- Cover for the motor that pans a drone's camera. It shields the rotor from knocks and lets the windings cool.
- Datum: the motor base's mounting face, z upward along the axis (mm).
- The base has a 48 mm rim up to z 1.5, then a 44.34 mm spigot to z 5.5. M2 threads enter the spigot radially at z 3.6, at 30°, 150° and 270°.
- The rotor is 42 mm across and turns between z 7 and 20.3.
- The far end is closed by a stock disc, 40 x 0.8 mm, stuck on with tape.
- The windings give off up to 4.6 W continuously.
- The airframe starts at z 48.
- 200 a year, outdoors.

It carries no load, so it can be a thin shell: 48 mm outside to match the rim, 44.4 mm inside to slide over the spigot. That leaves a 1.8 mm wall and 1.2 mm of air round the rotor. It is turned and bored from 6061, which also conducts heat away from the base.

Four windows, 12 mm high and centred at z 12.5, stand level with the rotor and windings. The four pillars between them are 9 mm wide. The windows are milled straight in from four sides, so one cutter and one fixture make them all.

The end is 1.6 mm thick at z 26. It has a 35 mm mouth inside a recess of 40.3 x 0.8 mm that brings the disc flush and leaves a 2.5 mm ring for the tape. Three 2.2 mm holes take the M2 screws.

CAD program (OpenSCAD, mm):

```openscad
// Pan drum. Four windows between four pillars.

$fn = 192;

SIDES = [1, -1];
CLEAR_M2 = 2.2;
LEAD_IN = 0.3;
DRUM_D = 48;
DRUM_H = 26;
DRUM_BORE = 44.4;
DRUM_LID = 1.6;
DRUM_MOUTH = 35;
DRUM_CAP_D = 40;
DRUM_CAP_T = 0.8;
RIM_T = 1.5;
DRUM_SCREW_Z = 3.6;
DRUM_SCREWS = [30, 150, 270];
DRUM_WINDOW_H = 12;
DRUM_WINDOW_Z = 12.5;
DRUM_PILLAR = 9;

module drum_shell() {
    cap_r = (DRUM_CAP_D + 0.3) / 2;
    rotate_extrude()
        polygon([
            [DRUM_BORE / 2 + LEAD_IN, RIM_T],
            [DRUM_D / 2, RIM_T],
            [DRUM_D / 2, DRUM_H - 0.8],
            [DRUM_D / 2 - 0.8, DRUM_H],
            [cap_r, DRUM_H],
            [cap_r, DRUM_H - DRUM_CAP_T],
            // the mouth, which the disc closes
            [DRUM_MOUTH / 2, DRUM_H - DRUM_CAP_T],
            [DRUM_MOUTH / 2, DRUM_H - DRUM_LID],
            // a fitting bore with its lead-in
            [DRUM_BORE / 2, DRUM_H - DRUM_LID],
            [DRUM_BORE / 2, RIM_T + LEAD_IN]
        ]);
}

module screw_holes() {
    for (angle = DRUM_SCREWS)
        translate([0, 0, DRUM_SCREW_Z])
            rotate([0, 90, angle])
                cylinder(d = CLEAR_M2, h = DRUM_D);
}

// A pair of windows beside a pillar, cut through both walls.
module windows() {
    start = DRUM_PILLAR / 2;
    stop = DRUM_D / 2 - 4;
    rotate([90, 0, 0])
        linear_extrude(2 * DRUM_D, center = true)
            for (s = SIDES)
                translate([s * (start + stop) / 2, DRUM_WINDOW_Z])
                    offset(r = 2.2) offset(delta = -2.2)
                        square([stop - start, DRUM_WINDOW_H], center = true);
}

difference() {
    drum_shell();
    screw_holes();
    for (angle = [0, 90])
        rotate([0, 0, angle]) windows();
}
```
